Flaps and ailerons on our unmanned aircraft are alike: two thin plastic shells, bonded round one spar that takes the hinges. Please design that spar. Four go into each aircraft, so 160 a year.

Datum: the hinge axis, with z along it from the middle of the surface and x aft. Inside, the shells are flat and 27.4 mm apart as far as x 14, and 918 mm long between their end walls. Notches for the hinges reach back to x 7. Four hinge pegs, 5 mm in diameter, point aft at z ±150 and ±400, on the axis's height. The control horn and its ribs sit behind x 14, at z 0, and are bonded to the spar.

The air loads the whole surface with up to 170 N, square to its faces. Weight here also counts against flutter, so save what you can.

The spar is a long flat strip that must glue well to shells, pegs and horn. Laser-cut birch plywood does that, with the peg holes placed exactly in the same cut.

Thickness follows from the room: between the notches at x 7 and the horn at x 14, a 6 mm strip fits from x 8. It is 27.3 mm high and 916 mm long, which leaves a thin glue line at each shell. The pegs get 5.1 mm holes.

The load bends the strip on edge, its strong way. Over the longest span, 300 mm between hinges, 170 N spread along the surface gives about 2,100 N mm, or some 3 MPa even through a slot. So I cut 12 slots of 30 × 14 mm, which take out 18% of the wood. They stay over 30 mm clear of every peg hole, and the middle 80 mm is left whole for the horn.

The part in build123d (millimetres):

```python
"""Flap spar. Here x starts at its front face, which lies 8 mm aft of the hinge axis."""

from collections import namedtuple
from build123d import *

BOND = 0.1
POST = 6
Surface = namedtuple("Surface", "nose chord start end hinges horn rod")
FLAP = Surface(14.5, 85, -460, 460, (-400, -150, 150, 400), 32, 75)  # the ailerons are alike
SURFACE_WALL = 0.8
PEG_D = 5


def rounded(corners):
    """A polygon whose corners (x, y, radius) are rounded."""
    with BuildSketch(mode=Mode.PRIVATE) as shape:
        with BuildLine():
            Polyline(*(c[:2] for c in corners), close=True)
        make_face()
        for x, y, radius in corners:
            if radius:
                fillet(shape.vertices().sort_by_distance((x, y, 0))[0], radius)
    return shape.face()


def span(x0, x1, y0, y1, radius=0):
    return rounded([(x0, y0, radius), (x1, y0, radius), (x1, y1, radius), (x0, y1, radius)])


def hinge_post(half, start, end, hinges, thickness=POST, windows=()):
    """A strip that takes the hinges' pegs."""
    with BuildPart() as post:
        with BuildSketch(Plane.YZ):
            add(span(-half, half, start, end))
            with Locations(*((0, z) for z in hinges)):
                Circle((PEG_D + BOND) / 2, mode=Mode.SUBTRACT)
            for z in windows:
                with Locations((0, z)):
                    SlotOverall(30, round(half), 90, mode=Mode.SUBTRACT)
        extrude(amount=thickness)
    return post.part


size = FLAP
windows = [way * z for way in (-1, 1) for z in (55, 100, 205, 252, 298, 345)]

result = hinge_post(size.nose - SURFACE_WALL - BOND / 2, size.start + 2, size.end - 2, size.hinges, windows=windows)
```
